- Spacer between the shoe of a stamping die and a hardened backing plate, 332 × 386 mm, which needs support all over. It makes room for springs.
- Datum: plate centre, x along the strip, mm. The next plates start at x = 167.
- Eight springs, 25 mm across and 102 mm long when free, stand on the shoe at (−117, ±65), (−47, ±150), (53, ±150), (105, ±20). Their far seats lie 75 mm beyond the riser. Preload: 7 mm.
- Two more 25 mm springs pass at (6, 0), (−68, 0).
- 12 mm shoulder bolts slide at (−141, ±127), (−1, ±170), (113, ±155).
- M10 screws: (−92, ±172), (70, ±172), (43, ±20).
- 10 mm dowels from shoe to punch plate: (−45, −175), (35, 175).
- A 10 mm screw head seats on the backing plate at (−142, 0) and comes out through the shoe.
- Thrust: 170 kN at most. Oil mist. 12 a year.

The springs set the thickness. Preloaded by 7 mm, a 102 mm spring is 95 mm long; 75 mm of that lies beyond the riser, so the riser is 20 mm thick.

It is mild steel, milled, drilled and ground. The holes leave about 121,000 mm² of the 332 × 386 mm plate, so 170 kN gives 1.4 MPa on average. The backing plate in front is already hard, so hardening this one would gain nothing.

- Springs pass in 26 mm holes, 0.5 mm clear all round.
- Shoulder bolts get 14 mm holes, so they slide without touching.
- M10 screws get 11 mm holes.
- The dowel holes are reamed together with the shoe and punch plate, then eased to 10.03 mm. The riser then slips over the dowels, which locate the punch plate on the shoe.
- An 11 mm hole lets the 10 mm screw head through to the backing plate.

There are no threads in it.

The part in CadQuery (millimetres):

```python
"""Form riser. Here x runs from the middle of the die, so the plate's centre lies at x = -333."""

import cadquery as cq


def both(*places):
    """Places on both sides of the strip's centre line."""
    return [(x, side * y) for x, y in places for side in (-1, 1)]


def around(places, offsets):
    return [(p[0] + dx, p[1] + dy) for p in places for dx, dy in offsets]


PLATE_L, PLATE_W, SEAM, PLATE_CHAMFER = 332, 386, 1, 0.8
RISER_T = 20
PITCH, FIRST_STATION = 74, 450
STATION = [FIRST_STATION - n * PITCH for n in range(14)]
BETWEEN = [x - PITCH / 2 for x in STATION]
CLEAR = {6: 6.6, 8: 9, 10: 11}
COUNTERBORE = {6: 11, 8: 14, 10: 17.5}
DOWEL_D = 10
DOWEL_SLIP = 0.03
BOLT_HOLE = 14
SPRING_HOLE = 26
PARTING_PUNCH = (BETWEEN[12], 0)
PARTING_SCREWS = [(0, 0)]

x = -PLATE_L - SEAM
middle = [(x, 0)]
through_bolts = both((-474, 127), (-334, 170))  # shoulder bolts
blind_bolts = both((-220, 155))  # two more, at the end by the next plates
bolts = [*through_bolts, *blind_bolts]
springs = both((-450, 65), (-380, 150), (-280, 150), (-228, 20))
inner_screw_x = STATION[10]
sprung_pilots = [(x, 0) for x in BETWEEN[10:12]]
screws = around(middle, both((-92, 172), (70, 172))) + both((inner_screw_x, 20))
dowels = around(middle, [(-45, -175), (35, 175)])
punch_screws = around([PARTING_PUNCH], PARTING_SCREWS)

plate = (
    cq.Workplane("XY")
    .box(PLATE_L, PLATE_W, RISER_T, centered=(True, True, False))
    .translate((x, 0, 0))
    .faces(">Z").edges().chamfer(PLATE_CHAMFER)
)

riser = (
    plate.faces(">Z").workplane(origin=(0, 0, 0))
    .pushPoints([*springs, *sprung_pilots]).hole(SPRING_HOLE)
    .pushPoints(bolts).hole(BOLT_HOLE)
    .pushPoints(screws).hole(CLEAR[10])
    .pushPoints(dowels).hole(DOWEL_D + DOWEL_SLIP)
    .pushPoints(punch_screws).hole(COUNTERBORE[6])
)

result = riser
```
